Lower housing of an 11.5 kg robotic mower: it keeps electronics dry and joins wheels, caster and cutter. Millimetres from the ground under mid-axle; y astern, z up.
- Lid: z 160, on a 3.75 seal; screws (±60,-149), (±138,-92/-45/45/110/175), (±127,277), (±106,334), (±22,348).
- Drives: axis y 0, z 117.5; seats x ±132.75, spigot 46, screws on a 44 square.
- Cutter at (0,142): bellows seat z 150, bore 119, clamp screws on 148 circle at 45 degrees; shield, radius 106.5, rises to z 126.5.
- 8 mm rods (±38,216), (-27,247), from z 132; bridge feet (±66,181/223), z 156; lift motor (-6/20,266), z 143.
- Caster: flange z 128, screws (±31,302/322), stem to z 141.5; sensor board (±17.5,312), z 151.5.
- Main board z 146: (±79/±16,-50/62). Charger z 99: (-35/8,-110/-66).
- Bumper strikes (±30/±88,-143), z 97.
- IP56, -20 to 50 °C, 30,000 yearly.

The housing needs many exact seats in one watertight piece, so I mould it in glass-filled PP, which takes up hardly any water and holds thread-forming screws. Walls are 4 mm with 1.5 degrees of draft.

The floor lies at z 84 round the axle, where drives and charger need depth. Behind y 31 it steps up to z 128, just over the shield at its highest. A turret carries the bellows seat above that floor, and a small well takes the caster's stem.

The rim stands 9 mm out and holds a groove 3 mm deep, which squeezes the seal by a fifth. Each lid screw has its own lug with a gusset. The drive seats face sideways, so two slides form them.

Ribs of 2.8 mm stiffen the floors and tie the bridge's bosses together. The rods stand in sockets 4.5 mm deep. Four ribs under the front rim take the bumper's knocks straight into the wall, and a guard wall down to z 66 runs beside and behind the blades.

The part in build123d (millimetres):

```python
"""Tub."""

from math import cos, radians, sin, tan
from build123d import *

BOSS = 8.6
PILOT = 3.1
S_BOSS = 6.4
S_PILOT = 2.3
T_BOSS = 5.2
T_PILOT = 1.8
THICK_R = 2
THIN_R = 1.2
ROOT_R = 0.9
SEAT_R = 0.6
TRAY_Z = 96
WHEEL_R = 117.5
TUB_PLAN, TUB_WALL, TUB_DRAFT = [(124, -135, 35), (124, 235, 80), (96, 334, 28)], 4, 1.5
RIM_Z, RIM_OUT, RIM_T, GROOVE, GROOVE_DEPTH = 160, 9, 6.5, (0.1, 5.7), 3
FLOOR_Z, RAISED_Z, STEP_Y, GUARD_X, GUARD_Z = 84, 128, 31, 115, 66
RIM_LUGS = [(60, -149, -90), (138, -92, 0), (138, -45, 0), (138, 45, 0), (138, 110, 0), (138, 175, 0), (127, 277, 16), (106, 334, 46), (22, 348, 90)]  # each screw, and the way its lug points
RIM_SCREWS, LUG_R, LUG_ROOT, LUG_BOSS = [lug[:2] for lug in RIM_LUGS], 6.5, 12, 13
SEAT_X, SEAT_HOLE, MOUNT_SCREW, MOUNT_W, GASKET_T = 132.75, 47, 22, 57, 1.5
MAIN_Z = 146
MAIN_SCREWS = [(79, -50), (79, 62), (16, -50), (16, 62)]
CHARGER_Z = 99
CHARGER_SCREWS = [(x, y) for x in (-35, 8) for y in (-110, -66)]
HALL_SCREW_X = 17.5
BUFFER_X = (30, 88)
BUFFER_Y = -143.6
CUT_Y = 142
TURRET_R, TURRET_Z, CLAMP_SCREW_R, BELLOWS_T = 60, 150, 74, 1.6
RODS = [(38, 216), (-38, 216), (-27, 247)]
ROD_D = 8
ROD_Z = RAISED_Z + TUB_WALL
ROD_SEAT = 4.5
LEGS = [(66, 181), (66, 223)]
LEG_Z = 156
LEAD_Y = 244
LIFT_MOTOR_Z = 134
LIFT_EARS = [(-6, 266), (20, 266)]
CASTER_Y = 312
CASTER_SCREWS = [(31, CASTER_Y - 10), (31, CASTER_Y + 10)]
WELL_TOP = 143
UP = Vector(0, 0, 1)


def pairs(points):
    """Each point and its mirror image on the right side."""
    return [(s * p[0], *p[1:]) for p in points for s in (1, -1)]


def around(r, count, start=0):
    return [(r * cos(radians(start + 360 * k / count)), r * sin(radians(start + 360 * k / count))) for k in range(count)]


def whole(half):
    """A plan from its left half."""
    return [*half, *((-x, *rest) for x, *rest in half[::-1])]


def oblong(w, h, r, x=0, y=0):
    return [(x + w / 2, y - h / 2, r), (x + w / 2, y + h / 2, r), (x - w / 2, y + h / 2, r), (x - w / 2, y - h / 2, r)]


def outline(corners, z=0, grow=0):
    """Corners (x, y, radius), counter-clockwise, as a rounded wire that stands out by grow."""
    points, bends = [Vector(x, y, z) for x, y, _ in corners], []
    for k, p in enumerate(points):
        a, b = (p - points[k - 1]).normalized(), (points[(k + 1) % len(points)] - p).normalized()
        out, turn = (a.cross(UP) + b.cross(UP)) / (1 + a.dot(b)), a.cross(b).Z
        r = corners[k][2] and max(corners[k][2] + (grow if turn > 0 else -grow), 0.3)
        p, run = p + out * grow, r * abs(turn) / (1 + a.dot(b))
        bends.append((p - a * run, a, p + b * run, r))
    edges = []
    for k, (start, way, end, r) in enumerate(bends):
        edges += [Edge.make_tangent_arc(start, way, end)] if r else []
        edges.append(Edge.make_line(end, bends[(k + 1) % len(bends)][0]))
    return Wire(edges)


def block(corners, z0, z1, grow=0, draft=1):
    """A drafted extrusion: the plan at z0, narrowing toward z1."""
    if not draft:
        return Solid.extrude(Face(outline(corners, z0, grow)), UP * (z1 - z0))
    return Solid.make_loft([outline(corners, z0, grow), outline(corners, z1, grow - abs(z1 - z0) * tan(radians(draft)))], ruled=True)


def peg(x, y, z0, z1, d, draft=1):
    """A drafted pin: diameter d at z0, narrowing toward z1 (widening, if the draft is negative)."""
    at, h = Plane((x, y, z0), x_dir=(1, 0, 0), z_dir=UP * (z1 - z0)), abs(z1 - z0)
    return Solid.make_cone(d / 2, d / 2 - h * tan(radians(draft)), h, at) if draft else Solid.make_cylinder(d / 2, h, at)


def boss(x, y, tip, root, d=BOSS):
    return peg(x, y, tip, root, d, -0.75)


def pilot(x, y, mouth, floor, d=PILOT):
    return peg(x, y, mouth, floor, d, 0 if abs(floor - mouth) < 8 else 0.55)


def rib(a, b, z0, z1, t=2.4, draft=0.6):
    way = (Vector(*b) - Vector(*a)).normalized().cross(UP) * t / 2
    return block([(p.X, p.Y, 0) for p in (Vector(*a) + way, Vector(*b) + way, Vector(*b) - way, Vector(*a) - way)], z0, z1, draft=draft)


def turned(profile):
    """A profile of (radius, z) revolved about z."""
    return Solid.revolve(Face(Wire.make_polygon([(r, 0, z) for r, z in profile])), 360, Axis.Z)


def across(corners, half=300, grow=0):
    """A side view of (y, z, radius) extruded along x."""
    return Plane.YZ * block(corners, -half, half, grow, 0)


def creases(part, side, where, least=30):
    """The edges where faces meet in a hollow (side -1) or a ridge (side 1), picked by their middles."""
    uses, found = {}, []
    for face in part.faces():
        for edge in face.edges():
            uses.setdefault(edge, []).append(face)
    for edge, faces in uses.items():
        p = edge @ 0.5
        if len(faces) == 2 and where(p):
            a, b = (face.normal_at(p) for face in faces)
            found += [edge] * (a.get_angle(b) > least and a.cross(b).dot(edge % 0.5) * side > 0)
    return found


def hollows(part, where=lambda p: True):
    return creases(part, -1, where)


def roots(part, where=lambda p: True):
    """Where ribs and bosses stand on a wall, but for the short edges across a rib."""
    return [edge for edge in hollows(part, where) if edge.length > 4]


def at_z(*levels):
    return lambda p: any(abs(p.Z - z) < 0.01 for z in levels)


def rounded(solid, r, where=lambda p: True, least=30):
    """With its ridges rounded. Those of a room become the inside corners of the piece."""
    return solid.fillet(r, creases(solid, 1, where, least))


SQUEEZED = GASKET_T - 0.33  # a rubber gasket as fitted
BOSS_TOP = ROD_Z + 11  # of the lift motor's two bosses
MOUNT_HOLES = [(a * MOUNT_SCREW, b * MOUNT_SCREW) for a in (1, -1) for b in (1, -1)]
CLAMP_HOLES = around(CLAMP_SCREW_R, 4, 45)
BOARD_SCREWS = [(x, y, MAIN_Z) for x, y in pairs(MAIN_SCREWS)] + [(x, y, CHARGER_Z) for x, y in CHARGER_SCREWS]
ROD_SOCKET = ROD_D / 2 + 0.12  # the rods line up with their bearings, and the cutter's overhang keeps them against one side of their sockets
CASTER_BOARD = Location((0, CASTER_Y, WELL_TOP + 8.5))  # both of its sensors lie over the stem
LUGS_AT = [Location((s * x, y, 0), (0, 0, 90 + s * (way - 90))) for x, y, way in RIM_LUGS for s in (1, -1)]  # x points outward
CASTER_BOARD_SCREWS = [(CASTER_BOARD * Pos(x, 0)).position for x in (HALL_SCREW_X, -HALL_SCREW_X)]


def outward(s, x):
    """A frame on the axle at distance x from the middle, with z pointing out of side s and y up."""
    return Plane((s * x, 0, WHEEL_R), x_dir=(0, s, 0), z_dir=(s, 0, 0)).location


def tub_body(wall=0):
    """The tub's outside, or its room: low round the axle, raised over blades and caster."""
    step = across([(STEP_Y - wall - 0.6, 60, 0), (400, 60, 0), (400, RAISED_Z + wall, 0), (STEP_Y - wall + 1.2, RAISED_Z + wall, 3 + wall)])
    turret = peg(0, CUT_Y, RAISED_Z - 1, TURRET_Z + 15, 2 * (TURRET_R + wall))
    well = peg(0, CASTER_Y, RAISED_Z - 1, WELL_TOP + wall * 0.9, 20.5 + wall * 1.8)  # for the top of the caster's stem
    body = rounded(block(whole(TUB_PLAN), RIM_Z + bool(wall), FLOOR_Z + wall, -wall, TUB_DRAFT) - step, 2 * THICK_R - wall / 2, lambda p: p.Z < RIM_Z - 1)
    return rounded(body - [turret, rounded(well, THIN_R, lambda p: p.Z > RAISED_Z)], THIN_R, at_z(RAISED_Z + wall))


def rim_lug(z0, z1):
    """It widens into the flange."""
    return block([(LUG_R, -4.5, 5), (LUG_R, 4.5, 5), (-7.5, LUG_ROOT, 0), (-7.5, -LUG_ROOT, 0)], z0, z1, draft=1.5)


def tub_lug():
    """With the boss of a rim screw, and a gusset to the wall."""
    with BuildPart() as lug:
        add([rim_lug(RIM_Z, RIM_Z - TUB_WALL), boss(0, 0, RIM_Z - LUG_BOSS, RIM_Z - 1, BOSS - 0.4), rib((-2, 0), (-16.5, 0), RIM_Z - 1, RIM_Z - LUG_BOSS + 1, 2.8)])
        fillet(roots(lug), ROOT_R)
    return lug.part


def seat_bore(s):
    return outward(s, SEAT_X) * peg(0, 0, 1, -17, SEAT_HOLE + 0.4, 0.6)


plan, floor, under, lug = whole(TUB_PLAN), FLOOR_Z + TUB_WALL, RIM_Z - RIM_T, tub_lug()
clamp_holes, guard = [(x, CUT_Y + y) for x, y in CLAMP_HOLES], whole([(GUARD_X, -20, 0), (GUARD_X, CUT_Y + GUARD_X, GUARD_X - 1)])
with BuildPart() as tub:
    add(tub_body())
    # The rim, whose underside slopes for the mould's slides
    add(Solid.make_loft([outline(plan, RIM_Z, RIM_OUT), outline(plan, under + 0.4, RIM_OUT - 0.2), outline(plan, under, -2)], ruled=True) - peg(0, CUT_Y, 140, 170, 150, 0))
    fillet(hollows(tub), THICK_R)
    # Buffers: the bumper meets these at the end of its travel, so that a knock goes straight into the tub
    add([rib((s * x, -131.6), (s * x, BUFFER_Y), under + 1, TRAY_Z - 4, 3.8) for x in BUFFER_X for s in (1, -1)])
    # Guard round the blades, and seats of the two gearmotors
    add(block(guard, RAISED_Z + 1, GUARD_Z, 1.9, 0.75) - block(guard, RAISED_Z + 2, GUARD_Z - 1, -1.9, -0.75) - block(oblong(300, 100, 0, 0, STEP_Y - 53), 60, 140, draft=0))
    add([outward(s, SEAT_X) * boss(0, 0, 0, -12, MOUNT_W - 3.4) for s in (1, -1)])
    fillet(roots(tub), ROOT_R)
    add([outward(s, SEAT_X) * boss(x, y, SQUEEZED, -12) for x, y in MOUNT_HOLES for s in (1, -1)] + [at * lug for at in LUGS_AT])
    fillet(roots(tub, lambda p: RIM_Z - LUG_BOSS + 2 < p.Z < under + 0.35 and -141 < p.Y < 320), ROOT_R)
    add([tub_body(TUB_WALL), peg(0, CUT_Y, TURRET_Z, RIM_Z + 2, 146, 0)], mode=Mode.SUBTRACT)
    chamfer(tub.faces().sort_by(Axis.Z)[-1].inner_wires().edges(), 0.8)  # a lead-in for the lid's lip
    # Ribs in the floors, fences that keep the cables off the cutting unit, and a seat under the lift motor
    ribs = [((TURRET_R + 2, CUT_Y), (121, CUT_Y)), ((56, 113), (121, 80)), ((58, 162), (121, 188)), ((31, 88), (50, 34))]
    add([rib((s * a[0], a[1]), (s * b[0], b[1]), ROD_Z - 1, ROD_Z + 10, 2.8) for a, b in ribs for s in (1, -1)]
        + [rib((-108, 284), (108, 284), ROD_Z - 1, ROD_Z + 10, 2.8), rib((0, 284), (0, CASTER_Y - 12), ROD_Z - 1, ROD_Z + 7, 2.8)])
    add([rib((x, CUT_Y - 16), (x, CUT_Y + 16), ROD_Z - 1, RIM_Z - 2, 2.8) for x in (92, -92)] + [rib((-12, LEAD_Y + y), (26, LEAD_Y + y), ROD_Z - 1, LIFT_MOTOR_Z, 2.8) for y in (-9, 9)])
    add([rib((s * 48, -88), (s * 120, -88), floor - 1, floor + 22, 2.8) for s in (1, -1)] + [rib((-120, -28), (120, -28), floor - 1, floor + 22, 2.8)]
        + [rib((x, -119), (x, -132), floor - 1, floor + 30, 2.8) for x in (-30, 0, 30)] + [rib((x, -28), (x, STEP_Y - 2), floor - 1, floor + 21, 2.8) for x in (-30, 0, 30)])
    # Bosses for the caster's housing, for bellows clamp, lift and boards, and for the guide rods
    add([boss(x, y, RAISED_Z + 12.5, ROD_Z - 1, BOSS - 0.4) for x, y in pairs(CASTER_SCREWS)])
    on_floor = [(x, y, TURRET_Z + BELLOWS_T) for x, y in clamp_holes] + [(x, y, BOSS_TOP) for x, y in LIFT_EARS] + [(x, y, LEG_Z) for x, y in pairs(LEGS)]
    add([boss(x, y, z, ROD_Z - 1) for x, y, z in on_floor] + [boss(x, y, ROD_Z + ROD_SEAT, ROD_Z - 1, ROD_D + 5.5) for x, y in RODS])
    add([rib(a, b, ROD_Z - 1, LEG_Z - 2, 2.8) for a, b in zip(pairs(LEGS[:1]), pairs(LEGS[1:]))] + [rib((x, y), (x * 1.22, y), ROD_Z - 1, LEG_Z - 4, 2.8) for x, y in pairs(LEGS)])
    towers, feet = [(x, y) for x, y in pairs(MAIN_SCREWS) if y < STEP_Y], [ROD_Z if z > ROD_Z else floor for _, _, z in BOARD_SCREWS]
    add([boss(*p, foot - 1, S_BOSS) for p, foot in zip(BOARD_SCREWS, feet)] + [peg(x, y, ROD_Z, floor - 1, 11, -2) for x, y in towers])
    fillet(roots(tub, lambda p: abs(p.X) < 120.5 and -132 < p.Y < CASTER_Y + 18 and floor - 1 < p.Z < LEG_Z - 9), ROOT_R)
    add([boss(*p, ROD_Z - 1, T_BOSS) for p in CASTER_BOARD_SCREWS] + [rib((s * 12, CASTER_Y), (s * HALL_SCREW_X, CASTER_Y), ROD_Z - 1, WELL_TOP + 1, 3.6) for s in (1, -1)])  # for the caster's Hall board
    # Groove of the rim seal, bores of the seats, sockets for the guide rods, and pilots
    groove = block(plan, RIM_Z, RIM_Z - GROOVE_DEPTH, GROOVE[1], 2) - block(plan, RIM_Z + 1, RIM_Z - GROOVE_DEPTH - 1, GROOVE[0], -2)
    add([rounded(groove, SEAT_R, at_z(RIM_Z - GROOVE_DEPTH)), seat_bore(1), seat_bore(-1)], mode=Mode.SUBTRACT)
    socket = turned([(0, 0), (ROD_SOCKET, 0), (ROD_SOCKET, ROD_SEAT - 0.5), (ROD_SOCKET + 0.5, ROD_SEAT), (0, ROD_SEAT)])
    add([outward(s, SEAT_X) * pilot(x, y, SQUEEZED, -10.5) for x, y in MOUNT_HOLES for s in (1, -1)]
        + [pilot(x, y, RAISED_Z, RAISED_Z + 10.5) for x, y in pairs(CASTER_SCREWS)] + [pilot(*p, p.Z - 6, T_PILOT) for p in CASTER_BOARD_SCREWS]
        + [peg(x, y, ROD_Z - 3, FLOOR_Z - 1, 5, -2) for x, y in towers] + [pilot(*p, foot - 0.5, S_PILOT + 0.05) for p, foot in zip(BOARD_SCREWS, feet)]
        + [pilot(x, y, z, ROD_Z - 1.5) for x, y, z in on_floor] + [Pos(x, y, ROD_Z) * socket for x, y in RODS]
        + [pilot(x, y, RIM_Z, RIM_Z - LUG_BOSS + 2.5) for x, y in pairs(RIM_SCREWS)], mode=Mode.SUBTRACT)

result = tub.part
```
